Datum: the underside of the insulator's flange.
- Takes a 10 kV, 72 A conductor through the earthed lid of an oil transformer.
- Lid: 12 mm thick, its top 4 mm below the datum, with a hole of 74 mm.
- The flange sits on a gasket of 72 to 104 mm diameter and is stopped by a steel ring of 107 mm bore. Four M10 studs on a circle of 123 mm reach up to 46 mm.
- A clamp 6 mm thick, with slots 66 mm wide, slides in round the neck, 25 mm up.
- Conductor: a 12 mm stem from -110 to +345 mm. A metal cap of 44 mm closes the top on a sealing ring of 28 x 5 mm; a nut pulls from below.
- At least 120 mm through air and 280 mm along the surface to earthed metal.
- Neighbouring poles 280 mm apart.
- Oil at 0.3 bar below, damp and dusty air above, -45 to +40 °C.
- 360 a year.

Damp dust on the surface is the hard case, since current creeps along it. Glazed porcelain bears this for decades, resists oil, and is loaded here mainly in compression by the stem and the clamp.

The top is 265 mm above the flange's underside. From the clamp a plain body would give only 234 mm of surface. Three sheds of 140 mm diameter lengthen the path to about 425, against 280 asked. Through air there is 219 mm of height between the studs and the cap.

The flange is 110 mm across: it laps the stop ring by 1.5 mm all round, and clears the studs by as much. With a bore of 72 mm the gasket would keep it off that ring: it would hold 22.1 cm³ of rubber, and the room between tail and ring, 4 mm high, takes only 19.7. The flange would stop about 0.5 mm too high, and the clamp would bend it. The gasket's designer is therefore asked for a bore of 80 mm. Its 17.3 cm³ fit, and the ring keeps it from being crushed. At 25 mm thick the flange meets the clamp. The neck of 64 mm lets the clamp slide in from the side.

Below, a tail of 72 mm passes the lid and tapers to its end, 74 mm under it. A recess 4 mm deep at the top squeezes the cap's ring by 1 mm.

The piece is round throughout, so it is turned from unfired clay, glazed and fired. Firing holds sizes only to about 2 %, or 2.2 mm on the flange's diameter, while stop ring and studs allow it 1 mm either way, given the tail's play in the lid. Flange and tail are therefore turned oversize, and ground to 110 and 72 mm after firing. The model below is the finished piece, with flange and tail at their ground sizes.

CAD program (build123d, mm):

```python
"""HV porcelain."""

from build123d import *

GASKET_T = 5
GASKET_SQUEEZE = 1
HV_TAIL_D = 72  # ground after firing
HV_FLANGE_D = 110  # ground after firing
HV_FLANGE_H = 25
HV_BODY_D = 64
HV_SHED_D = 140
HV_SHEDS = (100, 155, 210)
HV_PORCELAIN_Z = (-90, 265)
CAP_RECESS_D = 32


def turned(profile):
    """A round piece about Z from (diameter, z) corners."""
    with BuildPart() as piece:
        with BuildSketch(Plane.XZ):
            Polygon(*[(d / 2, z) for d, z in profile], align=None)
        revolve(axis=Axis.Z)
    return piece.part


low, high = HV_PORCELAIN_Z
bore, tail, seat = 14, HV_TAIL_D, high - GASKET_T + GASKET_SQUEEZE
sheds = [corner for z in HV_SHEDS for corner in ((HV_BODY_D, z + 4), (HV_SHED_D - 6, z), (HV_SHED_D, z + 4), (HV_SHED_D - 4, z + 10), (HV_BODY_D, z + 28))]

result = turned([(bore, low), (tail - 20, low), (tail, low / 2), (tail, 0), (HV_FLANGE_D, 0), (HV_FLANGE_D, HV_FLANGE_H), (HV_BODY_D, HV_FLANGE_H),
               *sheds, (HV_BODY_D - 16, high), (CAP_RECESS_D, high), (CAP_RECESS_D, seat), (bore, seat)])
```
